A reset button on a motor control box needs a housing that guides it and holds it in the cover. The cover is 1 mm steel with a 25.6 × 29.6 mm opening, corners 3.2 mm; its outer face is the datum. The button is 22.5 × 26.5 mm and 6 mm deep at its skirt. Its face rests 4 mm above datum and it travels 6 mm inward to a stop. A 4.5 mm rod runs down from its middle, with a 7 mm clip whose upper face rests at 26 mm below datum. Round the rod, a spring 9 mm across stands on a seat 16 mm below datum and pushes with 2.8 to 4.4 N. A finger presses with up to 20 N. The part must go in from outside without tools, come out with a screwdriver, resist flame and let no 1 mm wire through. Yearly need: 20,000.

One moulding can be frame, guide, stop and fastener together. Flame-retardant ABS is tough enough for snap arms, and the walls are 1.1 to 1.5 mm thick.

The well gives the button 0.2 mm a side at its floor. That floor lies 8 mm below the cover's face, so the skirt lands on it after 6 mm. Below it come a cup for the spring and a 10 mm long guide for the rod; the guide's end stops the clip.

Two snap arms rise from the well's floor, so they are nearly 7 mm long. Each must give 0.55 mm to pass the opening, at the hook's nose, 6.35 mm above the floor. In a wall of 1.11 mm that is a strain of 1.5 × 1.11 × 0.55 / 6.35² = 2.3%, which ABS bears for a few fittings. Their hooks sit 1.15 mm below the flange, for 1 mm sheet and its paint. The slits beside them are 0.8 mm, too narrow for the wire.

Windows over the hooks let the tool form their tops. Over the flange alone they would leave the well's wall above each arm's end and its slits, and a tool that opens straight couldn't form those gaps. So each window runs on inward through that wall into the well, and is 10.6 mm long to take in the slits; at 10 mm it would leave 0.3 mm of each covered. Below the windows, the arms and the cover's edge leave no way wider than the slits.

The hooks are square on top, so prising alone won't free them, and the button's skirt leaves the arms only about 0.25 mm to give. So the button goes in after this part and comes out before it. To remove the part, switch off the supply, take off the cover, pull the clip and draw out the button; then press each hook in from behind with the screwdriver and push the part out. The notch in the flange lets the blade lift it if it sticks.

CAD program (build123d, mm):

```python
"""Bezel."""

from math import radians, tan
from build123d import *

DRAFT = 0.5
PLAY = 0.3
UP = (Align.CENTER, Align.CENTER, Align.MIN)
SHEET = 1
FOOT_H = 2
RESET_X, RESET_Y, RESET_TRAVEL = 33, -42, 6
BEZEL_W, BEZEL_L, BEZEL_H, BEZEL_WALL = 30, 36, 4, 1.2
BUTTON_W = 22.5
BUTTON_L = 26.5
BUTTON_H = 6
BUTTON_T = 2
BUTTON_R = 2
WELL_W, WELL_L = BUTTON_W + 0.4 + 2 * BEZEL_WALL, BUTTON_L + 0.4 + 2 * BEZEL_WALL
HOOK_L, HOOK_OUT, HOOK_SLIT, HOOK_TOP = 9, 0.7, 0.8, -SHEET - 0.15
WELL_FLOOR, SPRING_SEAT, GUIDE_END = BEZEL_H - BUTTON_H - RESET_TRAVEL, -16, -26
ROD_D = 4.5
STANDOFF_H = 10
PLATE_T = 2
CHASSIS = Vector(-7, 17, FOOT_H + SHEET + STANDOFF_H + PLATE_T)
SPLIT = 43.5
CEILING = 64
SEAT = 74
GAP = 4
CARRIER_T = 4
CARRIER_Z = CEILING - CARRIER_T
CONTACT_T = 2
TIP_H = 1.5
BRIDGE_T = 2
AUX_BRIDGE_T = 0.8
DECK = SEAT + CONTACT_T
BRIDGE_Z = DECK + 2 * TIP_H + GAP
SLOT_TOP = BRIDGE_Z + 14
CASE_H = 22
PRONG_T = 1.5
RELAY = Vector(CHASSIS.X, RESET_Y, CHASSIS.Z + DECK + PRONG_T - CASE_H)
PLUNGER_X = RESET_X - RELAY.X
PLUNGER_SEAT = 13
PLUNGER_SPRING_Z = -3
ROCKER_Z = 18
ROCKER_T = 3
ROCKER_TAIL = 9
LATCH_X = PLUNGER_X - ROCKER_TAIL
PIVOT_X = LATCH_X + 1
LEVER_T = 2.5
REST_D = 3
LEVER_BACK = PIVOT_X - REST_D / 2 - LEVER_T
SPIGOT_Z = 10.5
DIAL_SEAT = 6
LEVER_SPRING_X = 19
ROCKER_SPRING_Z = 28.5
SPRINGS = {
    "Reset spring": (0.55, 9, 6, 29, BEZEL_H - BUTTON_T - SPRING_SEAT),
    "Return spring": (0.7, 10, 5, 22.5, CARRIER_Z - SPLIT),
    "Contact spring": (0.6, 6, 6, 17, SLOT_TOP - BRIDGE_Z - BRIDGE_T),
    "Auxiliary spring": (0.45, 6, 6, 17.5, SLOT_TOP - BRIDGE_Z - AUX_BRIDGE_T),
    "Plunger spring": (0.5, 6, 9, 27, PLUNGER_SEAT - PLUNGER_SPRING_Z),
    "Rocker spring": (0.35, 5, 12, 21.5, ROCKER_SPRING_Z - ROCKER_Z - ROCKER_T / 2),
    "Lever spring": (0.3, 4, 8, 13.5, LEVER_BACK - LEVER_SPRING_X),
    "Dial spring": (0.5, 3.7, 4, 6.3, SPIGOT_Z - DIAL_SEAT),
}


def about(middle, half):
    return middle - half, middle + half


def both(half):
    return about(0, half)


def rectangle(xs, ys, r=0):
    return [(xs[0], ys[0], r), (xs[1], ys[0], r), (xs[1], ys[1], r), (xs[0], ys[1], r)]


def profile(corners, plane=Plane.XY):
    """A sketch through corners (x, y, radius)."""
    with BuildSketch(plane) as sketch:
        Polygon(*[c[:2] for c in corners], align=None)
        for x, y, r in corners:
            if r:
                fillet(sketch.vertices().sort_by_distance((x, y, 0))[0], r)
    return sketch.sketch


def slab(corners, z0, z1, mode=Mode.ADD):
    extrude(profile(corners, Plane.XY.offset(z0)), z1 - z0, dir=(0, 0, 1), mode=mode)


def block(xs, ys, root, tip, r=1, mode=Mode.ADD):
    """A moulded block that narrows by the draft from its root to its tip."""
    body = extrude(profile(rectangle(xs, ys, r)), abs(tip - root), taper=DRAFT, mode=Mode.PRIVATE)
    add(Pos(0, 0, root) * (body if tip > root else body.mirror(Plane.XY)), mode=mode)


def pocket(xs, ys, floor, mouth, r=1, mode=Mode.SUBTRACT):
    """A moulded pocket, sized at its floor; with ADD, the steel that forms it."""
    g = abs(mouth - floor) * tan(radians(DRAFT))
    block((xs[0] - g, xs[1] + g), (ys[0] - g, ys[1] + g), mouth, floor, r + g, mode)


def boss(places, d, root, tip, mode=Mode.ADD):
    """Round moulded bosses, or with SUBTRACT bores, that narrow from root to tip."""
    with Locations(*[Location((x, y, root), (0 if tip > root else 180, 0, 0)) for x, y in places]):
        Cone(d / 2, d / 2 - abs(tip - root) * tan(radians(DRAFT)), abs(tip - root), align=UP, mode=mode)


def cored(places, d, mouth, floor):
    """Deep moulded holes, sized at the mouth."""
    boss(places, d, mouth, floor, Mode.SUBTRACT)


cup_d, w = SPRINGS["Reset spring"][1] + 2 * PLAY, BEZEL_WALL
with BuildPart() as bezel:
    block(both(BEZEL_W / 2), both(BEZEL_L / 2), 0, BEZEL_H, r=0.6)
    chamfer(bezel.edges().group_by(Axis.Z)[-1], 0.3)
    pocket(both(BEZEL_W / 2 - w), both(BEZEL_L / 2 - w), BEZEL_H - 1.5, 0, r=0.5)
    block(both(WELL_W / 2), both(WELL_L / 2), BEZEL_H - 1.5, WELL_FLOOR - w, r=BUTTON_R + w)
    boss([(0, 0)], cup_d + 2 * w, WELL_FLOOR - w, SPRING_SEAT - w)
    boss([(0, 0)], ROD_D + PLAY + 2 * w, SPRING_SEAT - w, GUIDE_END)
    pocket(both(WELL_W / 2 - w), both(WELL_L / 2 - w), WELL_FLOOR, BEZEL_H, r=BUTTON_R)
    cored([(0, 0)], cup_d, WELL_FLOOR, SPRING_SEAT)
    cored([(0, 0)], ROD_D + PLAY + 0.1, SPRING_SEAT, GUIDE_END)
    for s in (-1, 1):  # snap arms that rise from the well's floor, each with a window over it
        x = s * WELL_W / 2
        wall = about(x - s * w / 2, w)
        slab(rectangle(wall, both(HOOK_L / 2 + HOOK_SLIT)), HOOK_TOP, 0, Mode.SUBTRACT)
        for y in both((HOOK_L + HOOK_SLIT) / 2):
            slab(rectangle(wall, about(y, HOOK_SLIT / 2)), WELL_FLOOR, 0, Mode.SUBTRACT)
        hook = [(x - s * w / 2, HOOK_TOP, 0), (x + s * HOOK_OUT, HOOK_TOP, 0), (x + s * HOOK_OUT, HOOK_TOP - 0.5, 0), (x - s * w / 2, HOOK_TOP - 4, 0)]
        extrude(profile(hook, Plane.XZ), HOOK_L / 2, both=True)
        slab(rectangle(sorted((x - s * 2 * w, x + s)), both(HOOK_L / 2 + HOOK_SLIT)), 0, BEZEL_H, Mode.SUBTRACT)  # open to the well, so the tool reaches arm and slits
    slab(rectangle(about(BEZEL_W / 2, w + 0.2), both(HOOK_L / 2 + 1)), 0, 0.8, Mode.SUBTRACT)  # notch to lift the flange by, once the hooks are pressed in

result = bezel.part
```
